The impeller moves the air in a 40 mm fan and joins shaft and magnet cup into one rotor. Datum: shaft axis; z = 0 at the outlet face, air entering from high z.

- Housing bore: radius 18.94 mm at z = 9, widening to 19.11 mm at z = 25. The housing ends at z = 28.
- Motor base, 24 mm across, ends at z = 8.
- Steel cup: 21.6 mm outside, z = 9 to 25.4, 0.61 mm thick, with an 8.4 mm hole in its top.
- Shaft: 2.99 mm, up to z = 25.5, with a 2.4 mm groove at z = 23.2 to 24.3.
- A spring 4.2 mm across presses on the hub at z = 21.5.
- Pushed in by 0.3 mm, the rotor must land on the bearing tube's end at z = 19, a flat ring 7.4 mm inside and 8.1 mm outside.
- 16,000 rpm, anticlockwise seen from the inlet; residual unbalance up to 0.06 g mm; air up to 60 °C; any plastic V-0.
- 100,000 a year.

At 16,000 rpm the blade tips move at 31 m/s close to the housing, so the blades must stay stiff when warm. I use PBT with 30% glass, V-0, moulded directly round cup and shaft. The plastic fills the shaft's groove and the cup's hole.

Five blades reach a radius of 18.5 mm, which leaves 0.44 to 0.61 mm to the bore. Each turns through 61° of its 72° share, so no blade hides another from above and the mould opens along the axis. At mid-span the blades lean about 52° from the axis at the inlet and 36° at the outlet.

The hub is 24 mm across, in line with the motor base. Its inner boss ends at z = 19.3 and so lands on the tube after 0.3 mm. A 4.6 mm pocket takes the spring.

Ten shallow pockets in the hub's top hold balancing putty. Each can correct 0.12 g mm, twice the permitted unbalance.

The model, in FreeCAD:

```python
"""Impeller."""

from math import cos, radians, sin, tan
import FreeCAD as App
import Part
from FreeCAD import Vector

DRAFT = 0.6
TUBE_Z = 2.2
BEARING_D = 7
BEARING_W = 3
BEARING_Z = (TUBE_Z, 15.5)
TUBE_TOP = 19
SHAFT_D, SHAFT_Z, SHAFT_L, SHAFT_CHAMFER = 2.99, 0.5, 25, 0.3
CLIP_GROOVE_D = 1.9
CLIP_GROOVE_W = 0.55
ANCHOR_D, ANCHOR_Z, ANCHOR_W = 2.4, 23.2, 1.1
SPRING_L = 3
CUP_D, CUP_T, CUP_R, CUP_Z, CUP_TOP = 21.6, 0.61, 2, 9, 25.4
HUB_D, HUB_TOP, HUB_R, HUB_BOSS_D = 24, 27.4, 3.2, 8.4
END_PLAY, SPRING_ROOM_D = 0.3, 4.6  # pushed in, the hub's boss lands on the bearing tube
PUTTY_POCKETS, PUTTY_R, PUTTY_D, PUTTY_DEPTH = 10, 6.9, 3.2, 1.1  # for balancing; each takes 0.12 g mm
BLADES, TIP_R, BLADE_T = 5, 18.5, 1.5
BLADE_ROWS = [(CUP_Z, 0), (13, 11), (17, 25), (21, 42), (25, 61)]  # height, turn: steep at the outlet, flat at the inlet
BIG = 100
SPRING_Z = BEARING_Z[1] + BEARING_W


def polar(r, angle):
    return r * cos(radians(angle)), r * sin(radians(angle))


def turned(shape, angle):
    return shape.rotated(Vector(0, 0, 0), Vector(0, 0, 1), angle)


def make_shaft():
    shaft = Part.makeCylinder(SHAFT_D / 2, SHAFT_L, Vector(0, 0, SHAFT_Z))
    rims = [edge for edge in shaft.Edges if isinstance(edge.Curve, Part.Circle)]
    shaft = shaft.makeChamfer(SHAFT_CHAMFER, rims)
    for d, z, width in (CLIP_GROOVE_D, BEARING_Z[0] - CLIP_GROOVE_W, CLIP_GROOVE_W), (ANCHOR_D, ANCHOR_Z, ANCHOR_W):
        ring = Part.makeCylinder(BEARING_D / 2, width, Vector(0, 0, z))
        shaft = shaft.cut(ring.cut(Part.makeCylinder(d / 2, width, Vector(0, 0, z))))
    return shaft


def drafted(d, bottom, top, taper):
    """A round body of diameter d at its top, narrowing downwards; with a negative taper it widens."""
    height = top - bottom
    foot_r = d / 2 - height * tan(radians(taper))
    return Part.makeCone(foot_r, d / 2, height, Vector(0, 0, bottom))


def dome(d, bottom, top, r, taper=0):
    """A cylinder whose top edge is rounded."""
    edge = top - r
    x, z = polar(r, 45)
    side_end, top_start = Vector(d / 2, 0, edge), Vector(d / 2 - r, 0, top)
    arc = Part.Arc(side_end, Vector(d / 2 - r + x, 0, edge + z), top_start).toShape()
    lines = Part.makePolygon([
        top_start,
        Vector(0, 0, top),
        Vector(0, 0, bottom),
        Vector(d / 2 - (edge - bottom) * tan(radians(taper)), 0, bottom),
        side_end,
    ])
    profile = Part.Face(Part.Wire([arc] + lines.Edges))
    return profile.revolve(Vector(0, 0, 0), Vector(0, 0, 1), 360)


def blade_shadow():
    """The room under one blade, as seen from the inlet."""
    reach, last = TIP_R + 5, BLADE_ROWS[-1][1]
    rows = []
    for z, turn in BLADE_ROWS:
        back = last + 5 + (BLADE_ROWS[-1][0] - z) / 8
        corners = polar(CUP_D / 2, turn), polar(reach, turn), polar(reach, back), polar(CUP_D / 2, back)
        points = [Vector(x, y, z) for x, y in corners]
        rows.append(Part.makePolygon(points + points[:1]))
    return Part.makeLoft(rows, True, False, False, 8)


def make_blade():
    rows = []
    for z, turn in BLADE_ROWS:
        points = [
            Vector(CUP_D / 2, -BLADE_T / 2, z),
            Vector(TIP_R + 1, -BLADE_T / 2, z),
            Vector(TIP_R + 1, BLADE_T / 2, z),
            Vector(CUP_D / 2, BLADE_T / 2, z),
        ]
        rows.append(turned(Part.makePolygon(points + points[:1]), turn))
    # the cylinder's seam is on the side away from the blade
    tips = turned(Part.makeCylinder(TIP_R, BIG, Vector(0, 0, -BIG / 2)), 180)
    return Part.makeLoft(rows, True, False, False, 8).common(tips)


shadow, shoulder = blade_shadow(), HUB_TOP - HUB_R
blade = make_blade()
turns = [i * 360 / BLADES for i in range(BLADES)]

# the hub has its draft one way between the blades, the other way under them
# each of the two bodies is turned so that its seam does not show on the hub's side
impeller = turned(drafted(HUB_D, CUP_Z, shoulder, -DRAFT), 64)
for turn in turns:
    impeller = impeller.cut(turned(shadow, turn))
impeller = impeller.fuse(turned(dome(HUB_D, CUP_Z, HUB_TOP, HUB_R, DRAFT), 70))
for turn in turns:
    impeller = impeller.fuse(turned(blade, turn))

impeller = impeller.cut(dome(CUP_D, CUP_Z, CUP_TOP, CUP_R))
impeller = impeller.fuse(Part.makeCylinder(HUB_BOSS_D / 2, CUP_T, Vector(0, 0, CUP_TOP - CUP_T)))
impeller = impeller.fuse(drafted(HUB_BOSS_D, TUBE_TOP + END_PLAY, CUP_TOP - CUP_T, DRAFT))
impeller = impeller.cut(Part.makeCylinder(SPRING_ROOM_D / 2, SPRING_Z + SPRING_L))
for i in range(PUTTY_POCKETS):
    x, y = polar(PUTTY_R, i * 360 / PUTTY_POCKETS)
    impeller = impeller.cut(Part.makeCylinder(PUTTY_D / 2, PUTTY_DEPTH, Vector(x, y, HUB_TOP - PUTTY_DEPTH)))
impeller = impeller.cut(make_shaft())

result = impeller.removeSplitter()
Part.show(result)
```
